The front bearing of a robot's rotating gripper, 40 x 52 x 7 mm, lies flush in the end of a 70 mm square aluminium block, and this part keeps it there against a pull of up to 1 kN. The block has M4 threads 25 mm from the axis in both directions, at its four corners; a 44 mm shaft turns through the middle, and its 66 mm flange begins 10 mm in front of the block. Four M5 screw heads stand 5 mm out of the flange's back, toward the block, and turn with it 24 to 32 mm from the axis. Outside the block, screw heads of a neighbouring seal come to within 0.8 mm behind the plane of its face. It works outdoors, and 100 are made per year.

Only the bearing's outer ring may be touched. A 47 mm hole covers that ring by 2.5 mm all round and clears the turning shaft by 1.5 mm.

With 10 mm to the rotating flange, a flat plate of 4 mm leaves 6 mm of air, but only 1 mm to the flange's screw heads, so it can't be made thicker. The four M4 heads are countersunk, so nothing stands up into that gap, and their cones take only 2.2 mm of the thickness. Each screw sees 250 N at most.

The plate is 78 mm square with 5 mm corners. Its back is flat and stays in the plane of the block's face, so it passes in front of the seal's screw heads. Laser-cut 6061-T6 suits such a shape; the countersinks follow in a drilling jig, and it is tumbled and anodised.

The part in FreeCAD (millimetres):

```python
"""Face plate."""

import FreeCAD as App
import Part
from FreeCAD import Vector

CLEAR = {3: 3.4, 4: 4.5, 5: 5.5, 6: 6.6, 8: 9, 10: 11, 12: 13}  # ISO 273
FLAT_HEAD = 2.24  # ISO 10642: head over thread diameter
SLIDE_W = 70
NOSE_CORNER = 25
FACE_PLATE_T = 4
ROLL_LIP = 47


def both(half, middle=0):
    return middle - half, middle + half


def countersunk(shape, point, size, depth):
    d = CLEAR[size]
    mouth = FLAT_HEAD * size
    sink = (mouth - d) / 2
    drill = Part.makeCylinder(d / 2, depth, point - Vector(0, 0, depth))
    head = Part.makeCone(d / 2, mouth / 2, sink, point - Vector(0, 0, sink))
    return shape.cut(drill).cut(head)


width = SLIDE_W + 8
plate = Part.makeBox(width, width, FACE_PLATE_T, Vector(-width / 2, -width / 2, 0))
corners = [e for e in plate.Edges if e.BoundBox.ZLength > FACE_PLATE_T / 2]
plate = plate.makeFillet(5, corners)
plate = plate.cut(Part.makeCylinder(ROLL_LIP / 2, FACE_PLATE_T))
for x in both(NOSE_CORNER):
    for y in both(NOSE_CORNER):
        plate = countersunk(plate, Vector(x, y, FACE_PLATE_T), 4, FACE_PLATE_T)

result = plate
Part.show(result)
```
